A gripper needs two equal fingers that carry the jaws for a marker. Measure x from the gripper's axis and z from the robot's tool face, with the finger shut.

Two links come up from below, 12.8 mm thick and 10 mm wide with round ends. They end on 5 mm pins at x = 19.1, z = 88.9 and x = 33.1, z = 82.9. The pins must be fixed in the finger. To open, the finger moves 30 mm outward and sinks 9.7 mm without tilting; the gripper's body below it reaches up to z = 60.

The jaw is 28 mm wide and lies against the plane x = 13.5 from z = 97 to 137. Two M3 × 8 screws hold it at z = 108 and 126, and reach 5.3 mm past that plane. The marker pushes outward with up to 35 N at z = 119. We build 150 grippers a year, used indoors.

I start from the jaw: the finger is 28 mm wide like it, and has a flat face at x = 13.5 up to z = 137. The M3 threads go right through, so chips and taps have a way out.

Below, a 13 mm slot up to z = 96 makes a fork round the links. It leaves 2 mm over their round ends and two prongs of 7.5 mm. The pins are pressed into reamed holes in both prongs, so the links turn on pins supported at both ends.

The lower edge is at z = 77. When open it sinks to 67.3, still 7.3 mm above the top of the body.

At z = 101 the section is 9.5 × 28 mm. With 35 N acting 18 mm higher, the stress is 630 / 421 = 1.5 MPa, so the back can taper toward the tip. 6061 is strong enough. The outline is milled from plate, and the piece is then stood up for the fork.

The model, in FreeCAD:

```python
"""Finger, drawn lying down: x is the brief's x, y is its z from the tool face, and z runs across the width from the middle."""

import math
import FreeCAD as App
import Part
from FreeCAD import Vector

PRESS = 0.01  # on the diameter, round a pressed pin
PALM_D = 94
LINK_L = 42
LINK_SLOT = 13
PIN_D = 5
LINK_LEAN = 4
DRIVE_PIVOT, GUIDE_PIVOT = (22, 47), (36, 41)
FINGER_W, FINGER_FORK, FINGER_FACE, FINGER_TIP = 28, 96, 13.5, 137
JAW_SCREWS = (108, 126)
JAW_SCREW_D, JAW_SCREW_DEPTH = 3, 9.5
FINGER = ((FINGER_FACE, 83, -3), (28, 77, -6), (38.5, 77, -5), (38.5, 89, -5), (23, 101, -8), (19, FINGER_TIP, -2), (FINGER_FACE, FINGER_TIP, -0.5))


def polar(r, angle):
    return r * math.cos(math.radians(angle)), r * math.sin(math.radians(angle))


LINK_END = polar(LINK_L, 90 + LINK_LEAN)


def outline(*corners):
    """A face in xy through (x, y, edge): edge is the corner's radius, as a negative number."""
    points, bends = [Vector(x, y, 0) for x, y, edge in corners], []
    for k, (x, y, edge) in enumerate(corners):
        at = points[k]
        back = (points[k - 1] - at).normalize()
        on = (points[(k + 1) % len(points)] - at).normalize()
        half = back.getAngle(on) / 2
        reach = -edge / math.tan(half)
        middle = (back + on).normalize() * (edge - edge / math.sin(half))
        bends.append([at + back * reach, at + middle, at + on * reach])
    edges = []
    for bend, following in zip(bends, bends[1:] + bends[:1]):
        edges.append(Part.Arc(*bend).toShape())
        if (following[0] - bend[-1]).Length > 1e-6:
            edges.append(Part.LineSegment(bend[-1], following[0]).toShape())
    return Part.Face(Part.Wire(edges))


def finger_holes():
    over = 1  # each cutter starts this far outside the part
    holes = []
    for x, z in (DRIVE_PIVOT, GUIDE_PIVOT):
        base = Vector(x + LINK_END[0], z + LINK_END[1], -FINGER_W / 2 - over)
        holes.append(Part.makeCylinder((PIN_D - PRESS) / 2, FINGER_W + 2 * over, base))
    for z in JAW_SCREWS:
        base = Vector(FINGER_FACE - over, z, 0)
        holes.append(Part.makeCylinder(JAW_SCREW_D / 2, JAW_SCREW_DEPTH + over, base, Vector(1, 0, 0)))
    return holes


def make_finger():
    finger = outline(*FINGER).extrude(Vector(0, 0, FINGER_W))
    finger.translate(Vector(0, 0, -FINGER_W / 2))
    finger = finger.cut(Part.makeBox(PALM_D, FINGER_FORK, LINK_SLOT, Vector(0, 0, -LINK_SLOT / 2)))
    for hole in finger_holes():
        finger = finger.cut(hole)
    return finger


result = make_finger()
Part.show(result)
```
